Each pole of a 30 A switch has a moving conductor, carried by a turning crossbar. Datum: crossbar axis, x outwards, y up, at the moment the contacts touch.

- Pivots on a 3 mm pin at (24, 6), between moulded cheeks 3.2 mm apart.
- A compression spring stands at x = 11 on a seat at y = -4. It is 12 mm long here, 5.4 mm inside, and pushes up with 15 to 21 N. It must not slip off.
- The contact pad, 7 x 3 x 1.5 mm, is brazed underneath at x = 50, its upper face at y = -2.5.
- With the switch open, the spring holds the conductor against the crossbar's floor, at y = 1, which ends at x = 33.
- A 6 mm² flexible lead is welded on near the spring end.
- At least 7 N at the contact.
- 9,000 a year.

With the spring 13 mm from the pin and the contact 26 mm beyond it, half the spring's force reaches the pad: 7.5 to 10.5 N, as asked.

All the working shapes lie in the profile, so the arm is blanked from 3 mm copper, stood on edge and silver plated. The thickness matches the pad and leaves 0.2 mm between the cheeks.

The tail rests on the spring at y = 8, and a pip 2.5 mm long points down into the coils and keeps the spring in place. The straight belly at y = 1 lands on the crossbar's floor when the switch opens. Beyond it the arm drops to y = -2.5 for the pad.

The thinnest section on the current's way is at the pin hole: about 7 mm of height x 3 mm, or 21 mm², which is 1.4 A/mm² at 30 A. The lead is welded to the flat top of the tail.

The model, in FreeCAD:

```python
"""Contact arm. About the crossbar's axis. The spring lifts its tail until its belly lies on the cradle."""

import FreeCAD as App
import Part
from FreeCAD import Vector

DECK = 56
SEAT = 14
STRAP_T = 2
TIP = (7, 5, 1.5)
STRAP_Z = DECK + SEAT
LIVE_Z = STRAP_Z + STRAP_T
BAR_Z = 77.5
ARM_T = 3
ARM_PIN = (24, 6)
ARM_REACH = 50
ARM_TAIL = 13
CONTACT_SPRING_AT, CONTACT_SPRING = (11, -4), (7, 0.8, 12)  # outside, wire, fitted length

face = LIVE_Z + 2 * TIP[2] - BAR_Z
pip, seat = CONTACT_SPRING_AT[0], CONTACT_SPRING_AT[1] + CONTACT_SPRING[2]
points = [(6, seat), (pip - 2.2, seat), (pip - 1.5, seat - 2.5), (pip + 1.5, seat - 2.5), (pip + 2.2, seat), (16, seat),
          (21, 2), (28, 1), (42, 1), (ARM_REACH - 4, face), (ARM_REACH + 4, face), (ARM_REACH + 4, 4), (48, 7.5),
          (18, ARM_TAIL), (6, ARM_TAIL)]
outline = Part.makePolygon([Vector(x, y, -ARM_T / 2) for x, y in points + points[:1]])
arm = Part.Face(outline).extrude(Vector(0, 0, ARM_T))
pin_hole = Part.makeCylinder(3.2 / 2, ARM_T + 2, Vector(*ARM_PIN, -ARM_T / 2 - 1))

result = arm.cut(pin_hole)
Part.show(result)
```
